One sloping panel a year for a competition robot. It closes the front between two walls 290 mm apart and carries intake and winch.

Datum: middle of its lower edge; y to the left, d uphill. To be carried:
- six roller spindles, M6, at y ±70, d 12, 116 and 220
- a gearmotor on top, shaft at (-50, 150), boss 12 mm, three M3 on a 31 circle centred 7 mm to the right
- winch, M4, at (-18, 87), (19, 87), (2, 177), (19, 177)
- line guide, M4, at y ±20.5, d 196 and 232; its base is 72 mm wide, and it pulls away from the panel with 350 N
- switch bracket, 2.9 mm tapping screws, at (±26, 50)

Supports along both edges take 2.9 mm tapping screws at y ±141, d 128, 160, 193 and 228, and at (±139, 36). Up to eight leads, each up to 2.8 mm thick, pass at each of (±126, 64). The panel may reach d 270. Dry, indoor use.

This is a flat panel with many holes and one hard load, the line guide. I rout it from 6 mm birch plywood, 289.5 x 255 mm. At 290 mm it would be exactly as wide as the gap, with no play to slide in between the walls, so I leave 0.25 mm at each side.

The guide's 350 N goes half to each edge. From the guide's base to the edge screws is 105 mm: 175 N x 105 mm = 18 N m. Spread over about 150 mm of panel, that is 20 MPa in 6 mm, which birch plywood bears. I would still proof-load it.

All holes go straight through, so the panel is cut from one side. M6 holes are 6.6, M4 4.5, and those for M3 and tapping screws 3.4 mm, which leaves play for parts that are drilled separately. The motor's boss gets 12.5 mm. The lead holes are 18 mm, so that the bundle passes without rubbing. Two 2.3 mm spare holes sit near the lower corners.

The part in FreeCAD (millimetres):

```python
"""Deck. x is the brief's y and y is its d; the top face is z = 6. Left is the robot's own left, looking downhill."""

import math
import FreeCAD as App
import Part
from FreeCAD import Vector

ply = 6
m3_clear = 3.4
m4_clear = 4.5
m6_clear = 6.6
pilot = 2.3
motor_offset = 7
motor_circle = 31
boss_hole = 12.5
motor_screws = [(motor_circle / 2 * math.cos(math.radians(a)) - motor_offset, motor_circle / 2 * math.sin(math.radians(a))) for a in (90, 210, 330)]
wall_in = 145
deck_play = 0.25  # at each wall, so that the panel slides in
deck_l = 255
roller_y, roller_first, roller_pitch = 70, 12, 104
roller_d = [roller_first + k * roller_pitch for k in range(3)]  # d of the three pairs of spindles
intake_motor = (-50, 150)
deck_spare_hole = (138, 9)
lead_hole, lead_hole_y, lead_hole_d = 18, 126, 64
cleat_w = 8
foot_screws = (128, 160, 193, 228)
block_w = 12
block_d = 36
switch_bracket_screws = [(-26, 50), (26, 50)]
bridge_bolts = [(side * 20.5, d) for d in (196, 232) for side in (-1, 1)]
winch_bolts = [(-18, 87), (19, 87), (2, 177), (19, 177)]


def drills(diameter, points):
    return [Part.makeCylinder(diameter / 2, ply + 2, Vector(x, y, -1)) for x, y in points]


def motor_holes(x, y):
    return drills(boss_hole, [(x, y)]) + drills(m3_clear, [(x + dx, y + dy) for dx, dy in motor_screws])


width = 2 * (wall_in - deck_play)
panel = Part.makeBox(width, deck_l, ply, Vector(-width / 2, 0, 0))

holes = []
for side in (-1, 1):
    holes += drills(m6_clear, [(side * roller_y, d) for d in roller_d])
    holes += drills(m3_clear, [(side * (wall_in - cleat_w / 2), d) for d in foot_screws] + [(side * (wall_in - block_w / 2), block_d)])
    holes += drills(pilot, [(side * deck_spare_hole[0], deck_spare_hole[1])])
    holes += drills(lead_hole, [(side * lead_hole_y, lead_hole_d)])
holes += drills(m3_clear, switch_bracket_screws)
holes += drills(m4_clear, winch_bolts + bridge_bolts)
holes += motor_holes(*intake_motor)

result = panel.cut(holes)
Part.show(result)
```
